A pair of these plates holds a small camera in the nose of a racing quadcopter, one at each side. Each stands upright between two level faces that standoffs keep 30 mm apart. Both faces have a slot 6.1 x 2.1 mm in line with the other; the upper one is in a sheet only 2 mm thick with a cover lying flat on it. The camera's case is 19 mm square and has an M2 screw in each side, which is both pivot and clamp. It must tilt from level to 50° up without touching either face, and owners want some choice of height and of fore-and-aft place. The plate may not rattle. A hexagonal standoff 5 mm across flats, with a round waist of 4.6 mm, stands 4.7 mm ahead of the slot's middle and 4.65 mm outboard. The craft flies in wet and dust, and we need 800 plates a year.

I cut it from 2 mm 7075-T6 sheet, which fits the 2.1 mm slots with 0.1 mm of play. It is anodised after cutting, as bare 7075 pits in the wet. A plate this thin also stays clear of the standoff beside it.

The body is 12.4 mm long and 30.05 mm high. Being 0.05 mm taller than the standoffs, it is clamped when the sheet above is screwed down, and that stops the rattle. The tabs are 6 mm long and 1.8 mm high, so the upper one ends 0.2 mm below the cover. Small round reliefs at their roots let the shoulders sit flat, and chamfered tips help them find the slots.

A 19 mm square case has a half diagonal of 13.4 mm. With its pivot 16 mm up it reaches from 2.6 to 29.4 mm and can turn freely, so the main slot is there, with 2.2 mm of travel. A hole at 20 mm and a slot at 12 mm, with 4 mm of travel, serve smaller cameras.

The part in CadQuery (millimetres):

```python
"""Camera plate. Drawn lying: y is its height. M2 screws clamp the camera at one of three heights."""

import cadquery as cq

PLATE_T = 2
M2_CLEAR = 2.2
STANDOFF_L = 30
CAMERA_L = 12.4
CAMERA_H = STANDOFF_L + 0.05  # proud of the standoffs, so that the top screws clamp the plates
CAMERA_HOLE = (1, 20)  # from the plate's middle and its foot
CAMERA_SLOTS = [(-0.3, 16, 4.4), (0.3, 12, 6.2)]  # the same, and length
TAB_L, TAB_H, TAB_LEAD, TAB_RELIEF_D = 6, 1.8, 0.4, 1.8

tab_x = TAB_L / 2
relief_x = tab_x + TAB_RELIEF_D / 2

plate = (
    cq.Workplane("XY")
    .moveTo(0, -TAB_H)
    .lineTo(tab_x - TAB_LEAD, -TAB_H)
    .lineTo(tab_x, -TAB_H + TAB_LEAD)
    .lineTo(tab_x, 0)
    .threePointArc((relief_x, TAB_RELIEF_D / 2), (tab_x + TAB_RELIEF_D, 0))
    .lineTo(CAMERA_L / 2, 0)
    .lineTo(CAMERA_L / 2, CAMERA_H)
    .lineTo(tab_x + TAB_RELIEF_D, CAMERA_H)
    .threePointArc((relief_x, CAMERA_H - TAB_RELIEF_D / 2), (tab_x, CAMERA_H))
    .lineTo(tab_x, CAMERA_H + TAB_H - TAB_LEAD)
    .lineTo(tab_x - TAB_LEAD, CAMERA_H + TAB_H)
    .lineTo(0, CAMERA_H + TAB_H)
    .mirrorY()
    .extrude(PLATE_T)
)

plate = plate.cut(
    cq.Workplane("XY").moveTo(*CAMERA_HOLE).circle(M2_CLEAR / 2).extrude(PLATE_T)
)
for x, y, length in CAMERA_SLOTS:
    plate = plate.cut(
        cq.Workplane("XY").center(x, y).slot2D(length, M2_CLEAR).extrude(PLATE_T)
    )

result = plate
```
